- Lowest structural plate of a three-wheeled robot of about 117 kg with its load. Everything in the base stands on it.
- Datum: the lifting column's axis, y rearward. A sheet skirt, 492 by 681 mm inside and reaching from y = -273 to 408, screws to its edge with M4.
- Steered wheel units drop in from above at (±183, -199) and (0, 320). Each needs 123 mm clear and stands on four M6 posts on a 74 mm radius.
- The column stands on four M6 posts at (±68, ±94). Its belt, brake and nuts are reached from below. The brake sits on a plate that four M5 at (±68, ±22) hold from below.
- Two 12 kg batteries, 116 by 260 mm, stand at (±171, 50). Their trays and plug docks are screwed down with M4. Six M6 posts at (±40, -235), (±226, -104) and (±210, 360) carry a deck.
- A braking resistor at (0, 165) is screwed on with two M4 and gives its heat to the plate.
- Worst load: 160 N m forward from the column.
- The robot is tall and tips easily, so weight down here is welcome.
- 100 a year, at low cost.

For once weight is useful, so the plate is 7.94 mm mild steel and comes to about 12 kg. Aluminium would give up 8 kg of ballast at the best possible height, and cost more.

One laser cut makes the outline and all large openings. The wheel wells are 127 mm, so a complete wheel unit passes with about 2 mm all round. The front wells run out through the sides, because a full circle would just break the plate's edge there. A central opening and one ahead of it give access to brake, belt and nuts.

The column's moment pulls two posts with 160 / 0.188 / 2 = 425 N each. Their M6 threads are cut straight into the plate, which is thick enough to hold them. It also takes M4 threads in its edge for the skirt, with 2 mm of steel on either side. Threads and small holes are made in a jig, and black powder coat keeps off rust.

CAD program (build123d, mm):

```python
"""Floor plate, as it lies in the robot: the origin is on the column's axis at the ground, z up."""

import math
from build123d import *

GAUGE_14 = 1.9
PLATE_8 = 7.94
PITCH = {3: 0.5, 4: 0.7, 5: 0.8, 6: 1}
CLEARANCE = {3: 3.4, 4: 4.5, 5: 5.5, 6: 6.6}
BASE_HALF, BASE_FRONT, BASE_CORNER = 248, -275, 45
BASE_BACK = 410
BASE_MID, BASE_REACH = (BASE_FRONT + BASE_BACK) / 2, (BASE_BACK - BASE_FRONT) / 2
FLOOR_LOW = 72
FLOOR_TOP = FLOOR_LOW + PLATE_8
FRAME_HALF, FRAME_REACH, FRAME_CORNER = BASE_HALF - GAUGE_14, BASE_REACH - GAUGE_14, BASE_CORNER - GAUGE_14
UPPER_ROW, LOWER_ROW = 224, FLOOR_LOW + PLATE_8 / 2
END_SCREWS = [(x, UPPER_ROW) for x in (-190, -88, 88, 190)] + [(x, LOWER_ROW) for x in (-190, 190)]
SIDE_SCREWS = [(25, UPPER_ROW), (255, UPPER_ROW), (25, LOWER_ROW), (195, LOWER_ROW)]  # along the side from its middle, height
DECK_POSTS = [(s * x, y) for s in (1, -1) for x, y in ((40, -235), (226, -104), (210, 360))]
RESISTOR_AT = (0, 165)
RESISTOR_SCREWS = [(-35, -18.5), (35, 18.5)]
PACK = (116, 260, 228)
PACKS = [(171, 50), (-171, 50)]
TRAY_SCREWS = [(x, y) for x in (-35, 35) for y in (-85, 115)]
DOCK = (56, 24, 22)
DOCK_SCREWS = [(-21, 0), (21, 0)]
DOCK_Y = (DOCK[1] - PACK[1]) / 2
FRONT_AXIS, REAR_AXIS = (183, -199), (0, 320)
NOSE = Vector(BASE_HALF - BASE_CORNER, BASE_FRONT + BASE_CORNER) - Vector(FRONT_AXIS)  # steering axis to the corner's centre
NOSE_TURN = math.degrees(math.atan2(NOSE.Y, NOSE.X))
MODULES = {"left": (FRONT_AXIS, NOSE_TURN, 225), "right": ((-FRONT_AXIS[0], FRONT_AXIS[1]), 180 - NOSE_TURN, 135), "rear": (REAR_AXIS, 90, 180)}
WHEEL_WELL, MODULE_POST_R, MODULE_POST_AT = 127, 74, (103, 150, 210, 257)
FOOT_POSTS = [(x, y) for x in (-68, 68) for y in (-94, 94)]
BELT_CENTRES = 160.7
BRAKE_PLATE_SCREWS = [(x, y) for x in (-68, 68) for y in (-22, 22)]


def sin(angle):
    return math.sin(math.radians(angle))


def cos(angle):
    return math.cos(math.radians(angle))


def tan(angle):
    return math.tan(math.radians(angle))


def polar(r, angles, about=(0, 0)):
    return [(about[0] + r * cos(a), about[1] + r * sin(a)) for a in angles]


CENTRE = [(0, 0)]


def closed(turns):
    """A sketch of corners (one point) and arcs (three points), joined by straight lines."""
    edges = []
    for turn, following in zip(turns, turns[1:] + turns[:1]):
        if len(turn) > 1:
            edges.append(Edge.make_three_point_arc(*turn))
        if (Vector(turn[-1]) - Vector(following[0])).length > 1e-6:
            edges.append(Edge.make_line(turn[-1], following[0]))
    face = Face(Wire(edges))
    return Sketch([face if face.normal_at().Z > 0 else -face])


def outline(*points):
    """A closed outline through corners (x, y) or (x, y, radius)."""
    turns = []
    for before, here, after in zip(points[-1:] + points[:-1], points, points[1:] + points[:1]):
        at, r = Vector(here[:2]), here[2] if len(here) > 2 else 0
        u, v = (Vector(before[:2]) - at).normalized(), (Vector(after[:2]) - at).normalized()
        half = u.get_angle(v) / 2
        turns.append([at + u * r / tan(half), at + (u + v).normalized() * (r / sin(half) - r), at + v * r / tan(half)] if r else [at])
    return closed(turns)


def rect(x0, x1, y0, y1, r=0):
    (x0, x1), (y0, y1) = sorted((x0, x1)), sorted((y0, y1))
    return outline((x0, y0, r), (x1, y0, r), (x1, y1, r), (x0, y1, r))


def centred(wide, high, r=0, at=(0, 0)):
    return rect(at[0] - wide / 2, at[0] + wide / 2, at[1] - high / 2, at[1] + high / 2, r)


def discs(d, points=CENTRE):
    with BuildSketch() as sketch:
        with Locations(*points):
            Circle(d / 2)
    return sketch.sketch


def pad(sketch, start, end, on=Plane.XY, mode=Mode.ADD):
    extrude(on.offset(start) * sketch, end - start, dir=on.z_dir, mode=mode)


def pocket(sketch, start, end, on=Plane.XY):
    pad(sketch, start, end, on, Mode.SUBTRACT)


def holes(points, d, start, end, on=Plane.XY):
    pocket(discs(d, points), start, end, on)


def tapped(points, size, mouth, end, on=Plane.XY):
    """Blind threads, drilled three pitches deeper."""
    holes(points, size - PITCH[size], mouth, end + math.copysign(3 * PITCH[size], end - mouth), on)
    holes(points, size, mouth, end, on)


def around(points, origins):
    return [(x + u, y + v) for x, y in origins for u, v in points]


def rim_screws(row):
    """The skirt's screws of one row, each as a plane whose origin lies on the frame's edge and whose depth runs outward."""
    ends = [Plane((x, BASE_MID + way * FRAME_REACH, z), z_dir=(0, way, 0)) for way in (-1, 1) for x, z in END_SCREWS if z == row]
    return ends + [Plane((side * FRAME_HALF, BASE_MID + way * y, z), z_dir=(side, 0, 0)) for way in (-1, 1) for side in (-1, 1)
                   for y, z in SIDE_SCREWS if z == row]


with BuildPart() as plate:
    pad(centred(2 * FRAME_HALF, 2 * FRAME_REACH, FRAME_CORNER, (0, BASE_MID)), FLOOR_LOW, FLOOR_TOP)
    holes([axis for axis, _, _ in MODULES.values()], WHEEL_WELL, FLOOR_LOW, FLOOR_TOP)
    for side, pack in zip((1, -1), PACKS):
        pocket(rect(side * 205, side * BASE_HALF, BASE_FRONT, FRONT_AXIS[1] + 36), FLOOR_LOW, FLOOR_TOP)
        pocket(centred(100, 170, 20, (pack[0], pack[1] + 15)), FLOOR_LOW, FLOOR_TOP)
        pocket(rect(side * 100, side * 222, 192, 340, 20), FLOOR_LOW, FLOOR_TOP)
    pocket(centred(116, 150, 20) + centred(160, 84, 25, (0, -BELT_CENTRES)), FLOOR_LOW, FLOOR_TOP)  # to reach the lift's belt and nuts
    posts = [p for axis, turn, _ in MODULES.values() for p in polar(MODULE_POST_R, [turn + a for a in MODULE_POST_AT], axis)]
    holes(FOOT_POSTS, 6, FLOOR_LOW, FLOOR_TOP)
    holes(posts + DECK_POSTS, CLEARANCE[6], FLOOR_LOW, FLOOR_TOP)
    holes(BRAKE_PLATE_SCREWS, 5, FLOOR_LOW, FLOOR_TOP)
    holes(around(TRAY_SCREWS + around(DOCK_SCREWS, [(0, DOCK_Y)]), PACKS) + around(RESISTOR_SCREWS, [RESISTOR_AT]), 4, FLOOR_LOW, FLOOR_TOP)
    for on in rim_screws(LOWER_ROW):
        if on.z_dir.Y < 0:
            holes(CENTRE, 4, 0, -13, on)  # runs out into a wheel well
        else:
            tapped(CENTRE, 4, 0, -8, on)

result = plate.part
```
